A round recess in the side of a robot's lower arm gives access to the elbow's screws. It needs a cover that keeps chips from packing round them and that a fitter can take off quickly to reach a grease plug.

The recess is 104 mm across. Measured up from its floor, the arm's outer face is at about 39 mm round the arm's end, and climbs to about 55 mm at the recess's edge toward the shoulder. In the middle of the floor is an M8 thread, 12 mm deep. Nine screw heads, 16 mm wide, stand on an 82 mm circle and reach 11.6 mm. The grease plug is 19.5 mm from the centre. Its collar is 14 mm across and stands 1 mm proud.

The cover carries no load but knocks. It sees coolant mist and should finish level with the arm. It need not be watertight. We want 1,500 a year, one for each arm.

The only thread is in the middle of the floor, so the cover is a mushroom: a disc on a central stem, held by one M8 × 40 screw.

The disc is 103.6 mm across, which leaves 0.2 mm all round, and 6.5 mm thick. Its top is 39.5 mm above the floor, about level with the arm round its end. Toward the shoulder the arm's face climbs, and there the disc lies up to 16 mm below it. So as drawn the cap isn't level with the arm, and a flat disc raised to 55 mm would stand 16 mm proud at the end. Before it is made, the disc must be turned thicker, with its top at 54.5 mm and the counterbore's floor left where it is. Its top is then milled: flat at 39.5 mm over the half at the arm's end, and from the middle up toward the shoulder at 16°, as the arm's face climbs. At the edge that gives 39.5 + 51.8 × tan 16° = 54.4 mm, within 1 mm of the arm. The fitter turns the high side to the shoulder and holds it there while tightening the screw. The disc's underside at 33 mm is well clear of the screw heads.

The stem is 22 mm across, so it passes the grease plug's collar with 1.5 mm to spare. Above 24 mm it widens to 36 mm, to put 5 mm of wall round the 26 mm counterbore. That hides the screw's head below the surface.

Once the screw is out, a smooth disc with 0.2 mm round it would give nothing to pull it by, and the cap couldn't be taken off quickly. So its 9 mm hole is tapped M10 × 1, 10 mm deep from the counterbore's floor. The M8 screw still passes, and an M10 × 1 bolt, turned in by hand, draws the cap out.

Turning makes all but the milled top about one axis, with nothing to join. Aluminium 6061 keeps it light and cuts fast, which matters as much of the bar becomes chips. It is painted against coolant.

CAD program (OpenSCAD, mm):

```openscad
// Arm cap. The recess's floor is at z = 26, and +Z points out of the arm.

$fn = 192;

edge = 0.5;  // chamfer on each square outer edge

// Steps as [diameter, from z, to z]
spigot = [22, 26, 50];
shoulder = [36, 50, 59];
flange = [103.6, 59, 65.5];

// From z = 46 to 56 the 9 mm hole is tapped M10 x 1, for a bolt that draws the cap out; the thread is drawn at its full 10 mm
hole = [9, 26, 46];
thread = [10, 46, 56];
counterbore = [26, 56, 65.5];

// A step of the outside, with a chamfer at its low end and, if asked, at its high end
module step(size, top = false) {
    r = size[0] / 2;
    low = size[1];
    high = size[2];
    rotate_extrude()
        polygon(concat(
            [[0, low], [r - edge, low], [r, low + edge]],
            top ? [[r, high - edge], [r - edge, high]] : [[r, high]],
            [[0, high]]
        ));
}

// The stepped bore, open at both ends
module bore(eps = 0.01) {
    r1 = hole[0] / 2;
    r2 = thread[0] / 2;
    r3 = counterbore[0] / 2;
    rotate_extrude()
        polygon([
            [0, hole[1] - eps],
            [r1 + edge + eps, hole[1] - eps],
            [r1, hole[1] + edge],
            [r1, hole[2]],
            [r2, thread[1]],
            [r2, thread[2] - edge],
            [r2 + edge, thread[2]],
            [r3, counterbore[1]],
            [r3, counterbore[2] - edge],
            [r3 + edge + eps, counterbore[2] + eps],
            [0, counterbore[2] + eps]
        ]);
}

module arm_cap() {
    difference() {
        union() {
            step(spigot);
            step(shoulder);
            step(flange, top = true);
        }
        bore();
    }
}

arm_cap();
```
